A robot's cast foot is open below and needs a lid against dust and splashes. The lid carries no load. Datum: the foot's centre and the table face.
- The lid lies on a machined ledge 4 mm above the table, on a film of sealant. Nothing may touch the table.
- The hollow is 167 mm across at the ledge. The foot's two pin holes begin at radius 88.5.
- Four M8 bolts pass on a 170 mm circle at 45°. The foot must reach the table for 9 mm round each bolt's axis; its metal extends 16 mm round each axis toward the hollow.
- Four M3 threads on a 140 mm circle, at 45°; the button heads are 1.65 mm high.
- The recess is milled to suit the lid with a 16 mm cutter, 0.3 mm larger all round.
- 1,000 a year.

With no load to carry, this is a flat sheet, cut by laser from 5052 aluminium. The height decides the thickness: 2 mm of plate under a ledge at 4 mm leaves 2 mm for the 1.65 mm screw heads.

A radius of 85.5 mm overlaps the hollow by about 2 mm all round for the sealant, and stays 3 mm inside the pin holes. Round each bolt a notch of 10 mm radius lets the foot stand on the table, and still leaves about 6 mm of metal to seal against.

Where notch and rim meet, the corners are rounded to 7.7 mm. With the 0.3 mm gap, that gives the recess an 8 mm corner, which the 16 mm cutter leaves by itself. The four screw holes are 3.4 mm.

The model, in CadQuery:

```python
"""Base plate. It closes the base from below, on a film of flange sealant. z = 0 is its underside, 2 mm above the table."""

import cadquery as cq

CLEAR = {2.5: 2.9, 3: 3.4, 4: 4.5, 5: 5.5, 8: 9}
PLATE = 2
FOOT_CIRCLE = 170
BASE_PLATE_R = 85.5
BASE_PLATE_NOTCH = 10
BASE_PLATE_CUTTER = 16
BASE_PLATE_PLAY = 0.3
BASE_PLATE_CIRCLE = 140


def base_plate_outline(play):
    """A circle that gives way to the four foot bolts."""
    return (
        cq.Sketch()
        .circle(BASE_PLATE_R + play)
        .parray(FOOT_CIRCLE / 2, 45, 360, 4)
        .circle(BASE_PLATE_NOTCH - play, mode="s")
        .reset()
        .vertices()
        .filter(lambda v: abs(v.Center().y) > 1 and v.Center().Length > BASE_PLATE_R - 1)
        .fillet(BASE_PLATE_CUTTER / 2 - BASE_PLATE_PLAY + play)
        .reset()
    )


outline = base_plate_outline(0)
result = (
    cq.Workplane("XY")
    .placeSketch(outline)
    .extrude(PLATE)
    .faces(">Z")
    .workplane(origin=(0, 0, 0))
    .polarArray(BASE_PLATE_CIRCLE / 2, 45, 360, 4)
    .hole(CLEAR[3])
)
```
